Three identical springs, nested in one another, load the balls of an overload clutch. The clutch must hold firm up to its setting and then let go, so their push has to fall as they are pressed further.

- The set of three gives about 2,200 N at the highest setting and about 900 N when pressed 1 mm more.
- Adjustment takes up to 1.2 mm from the highest setting, and release adds 1.8 mm. The push must stay above 300 N throughout.
- They sit in a 93 mm recess and are centred on a 57.4 mm pilot.
- The faces on either side fall away at 12°, so the springs may turn inside out by less than that.
- Greased, indoors.
- 4,500 a year.

A push that falls with travel calls for a disc whose cone is high for its thickness. Above 1.41 times the thickness the curve has a peak and then drops; above 2.83 times it would drop below zero and the disc would stay inverted. A 2.6 mm cone on 1 mm steel lies between the two.

At 91 × 58 mm, one disc gives 508 N when flat. Pressed 2.1 mm the three give about 2,200 N, at 3.1 mm about 860 N, and never less than 350 N. Fully pressed, 5.1 mm, they are inverted by 2.5 mm over a 16.5 mm width, or 9°.

The blank is laser-cut from spring steel strip, then coned, trimmed and pierced in the press. It is hardened in a clamp, which fixes the cone, then preset and tumbled to round its edges. The bore leaves 0.3 mm a side on the pilot.

The part in OpenSCAD (millimetres):

```openscad
// Disc spring. Unloaded, as it is made.

$fn = 180;

SPRING_D = 91;
SPRING_BORE = 58;
SPRING_T = 1;
SPRING_FREE_CONE = 2.6;

// The outline of a turned piece, from corners given as [diameter, height].
module half_section(corners) {
    polygon([for (c = corners) [c[0] / 2, c[1]]]);
}

rotate_extrude()
    half_section([
        [SPRING_D, 0],
        [SPRING_D, SPRING_T],
        [SPRING_BORE, SPRING_FREE_CONE + SPRING_T],
        [SPRING_BORE, SPRING_FREE_CONE]
    ]);
```
